Thigh of a walking robot's left leg, worked by a lever above the hip. Ten a year.

Datum: hip axis, x forward; y runs along the thigh, z square to both.
- Hip: a 4.5 mm steel sleeve, fixed in this part. Its collar bears at x -4 and it reaches 9.8 mm forward, where an M3 lock nut closes it.
- Lever pivot: at y -23, z 12.2. It turns on a similar sleeve with an 8.2 mm journal, centred on x 0.
- Knee: axis along z at x 2, y 42. A 14 mm steel spacer, 4.5 mm thick, is fixed here from z -7 to 7, and an M3 lock nut closes it at z -7. The shin's tongue, 5.6 mm thick and 6 mm in radius, turns on it and stops against a flat 6.6 mm short of the axis, reaching from 6 mm behind it to 7 mm ahead.
- Knee spring: hooks on at x 16, y -9, and pulls up to 8.6 N.
- Foot load: 8.6 N along z, at x 21, y 113.
- Foot push: up to 10 N forward along x at the same point, when the servo that swings the leg stalls (1.5 N m, 150 mm away).

Thigh and lever lie in one plane, y and z. The part is printed in PLA on its rear face, so every layer holds the whole bent lever. The thigh is 8 x 10 mm. At the edge of the hip's hub it bears 8.6 x 107 = 920 N mm, or 6.9 MPa if taken as solid. The push bends it forward with 10 x 107 = 1070 N mm, or 10 MPa. One corner bears both, 17 MPa along the layers, where solid PLA breaks at some 50.

The hub is longer than the thigh is thick: 11.2 mm, for the 9.8 mm sleeve and a 1.4 mm pocket that holds the nut. The lever's eye stays 8 mm thick, which leaves 0.2 mm of end play on its journal.

The knee is a clevis with a 5.8 mm slot, 0.1 mm free on each side of the tongue. The slot's end wall is the stop. The clevis's round end has 45° flanks, which print without support. A fin beside the hub carries the spring's 2 mm eye.

Fixed sleeves get 4.55 mm bores for glue, and the lever's running bore is 4.65 mm. All three are drilled.

The model, in build123d:

```python
"""Left upper leg. Origin on the hip axis, which is x."""

import math
from build123d import *

FIT = 0.2  # added to a nut's width across flats; also sizes small lead-ins
LEAD = 0.4  # lead-in chamfers
M3_NUT_AF = 5.5
NUT_SUNK = 1.4  # a hexagon pocket this deep keeps a nut from turning
SLEEVE_D = 4.5
PIVOT_SLEEVE = 14
HIP_GRIP = 9.8
RUNNING, GLUED, PLAY = 0.15, 0.05, 0.1  # a drilled bore over the pin that runs or is glued in it; end play each side
PIVOT_BORE, SLEEVE_SEAT = SLEEVE_D + RUNNING, SLEEVE_D + GLUED
LEG_T, LEG_W, THIGH_W, HUB_R, EYE_R = 8, 8, 10, 6, 5
THIGH = 42
LEVER = 26
LEG_SLOPE = 37
LEVER_SLOPE = 65
TONGUE_T, KNEE_R, KNEE_STOP, KNEE_FRONT = 5.6, 6, 6.6, 7
KNEE_X, KNEE_HALF = KNEE_R - LEG_T / 2, PIVOT_SLEEVE / 2
HOOK_X = KNEE_X + 14
HOOK_UPPER = -9
HOOK_R = 2.6
HOOK_D = 2
HOOK_T = TONGUE_T / 2


def cos(degrees):
    return math.cos(math.radians(degrees))


def sin(degrees):
    return math.sin(math.radians(degrees))


def turned(points, degrees):
    return [(x * cos(degrees) - y * sin(degrees), x * sin(degrees) + y * cos(degrees)) for x, y in points]


LEVER_END = (-LEVER * cos(LEVER_SLOPE - LEG_SLOPE), LEVER * sin(LEVER_SLOPE - LEG_SLOPE))
X = Vector(1, 0, 0)
Z = Vector(0, 0, 1)
CUT = Mode.SUBTRACT
HANGING = (Align.CENTER, Align.CENTER, Align.MAX)


def facing(point, normal):
    """A place on a face, with z out of it."""
    return Plane(origin=point, z_dir=normal).location


def bores(points, normal, d, depth, lead=0):
    """Holes into the face with that normal."""
    with Locations(*[facing(p, normal) for p in points]):
        Cylinder(d / 2, depth, align=HANGING, mode=CUT)
        if lead:
            Cone(d / 2, d / 2 + lead, lead, align=HANGING, mode=CUT)


def nut_place(point, normal):
    """A place on a face; the flats of a nut on an upright face look sideways."""
    return Plane(point, x_dir=Z if abs(normal.Z) < 0.5 else X, z_dir=normal).location


def nut_pockets(points, normal, across, depth=NUT_SUNK):
    """Hexagon pockets with a lead-in."""
    r = (across + FIT) / 2
    with BuildPart() as pocket:
        with BuildSketch():
            RegularPolygon(r, 6, major_radius=False)
        extrude(amount=-depth)
        Cone(r - FIT, r + FIT, 2 * FIT, align=HANGING)
    with Locations(*[nut_place(p, normal) for p in points]):
        add(pocket.part, mode=CUT)


def both_sides(half):
    """A whole outline from its half at +y."""
    return [*half, *[(x, -y) for x, y in reversed(half) if y]]


def nose(r):
    """A round end toward +x whose 45 degree flanks print without support."""
    with BuildSketch() as end:
        Circle(r)
        Polygon(*both_sides([(r * cos(45), r * sin(45)), (r * math.tan(math.pi / 8), r), (0, r)]), align=None)
    return end.sketch


half, wall_y, front = LEG_T / 2, THIGH - KNEE_STOP, KNEE_X + KNEE_FRONT
hub_face, under = HIP_GRIP + NUT_SUNK - half, -KNEE_HALF - NUT_SUNK
with BuildPart() as leg:
    with BuildSketch(Plane.YZ):
        with Locations(LEVER_END):
            Circle(EYE_R)
        Polygon(*turned(both_sides([(LEVER, LEG_W / 2), (0, THIGH_W / 2 + 0.5)]), 180 - LEVER_SLOPE + LEG_SLOPE), align=None)
        Polygon((0, THIGH_W / 2), (0, -THIGH_W / 2), (wall_y - 12, -THIGH_W / 2), (wall_y - 5, under), (wall_y, under), (wall_y, KNEE_HALF),
                (wall_y - 5, KNEE_HALF), (wall_y - 12, THIGH_W / 2), align=None)
    extrude(amount=half, both=True)
    with BuildSketch(Plane.YZ.offset(-half)):
        Circle(HUB_R)
    extrude(amount=hub_face + half)
    with BuildSketch(Plane.XY.offset(under)):  # the knee's clevis, with the stop on its front side
        Polygon((-half, wall_y - 5), (half, wall_y - 5), (front, wall_y - 2), (front, wall_y), (KNEE_X + KNEE_R, THIGH),
                (-half, THIGH), align=None)
        with Locations((KNEE_X, THIGH)):
            add(nose(KNEE_R), rotation=90)
    extrude(amount=KNEE_HALF - under)
    with BuildSketch(Plane.YZ):
        slot = TONGUE_T / 2 + PLAY
        Polygon(*both_sides([(THIGH + KNEE_R, slot + LEAD), (THIGH + KNEE_R - LEAD, slot), (wall_y, slot)]), align=None)
    extrude(amount=front, both=True, mode=CUT)
    with BuildSketch():  # the spring's eye, on a fin inboard of the hub
        Polygon((-half, 1 - HUB_R), (-half, HOOK_UPPER - 4), (half, HOOK_UPPER - 4), (HOOK_X, HOOK_UPPER - HOOK_R), (HOOK_X, HOOK_UPPER + HOOK_R),
                (hub_face, 1 - HUB_R), align=None)
        with Locations((HOOK_X, HOOK_UPPER)):
            Circle(HOOK_R)
            Circle(HOOK_D / 2, mode=CUT)
    extrude(amount=-HOOK_T)
    bores([(-half, 0, 0)], -X, SLEEVE_SEAT, hub_face + half, LEAD)
    nut_pockets([(hub_face, 0, 0)], X, M3_NUT_AF)
    bores([(half, *LEVER_END)], X, PIVOT_BORE, LEG_T, LEAD)
    bores([(KNEE_X, THIGH, KNEE_HALF)], Z, SLEEVE_SEAT, KNEE_HALF - under, FIT)
    nut_pockets([(KNEE_X, THIGH, under)], -Z, M3_NUT_AF)

result = leg.part
```
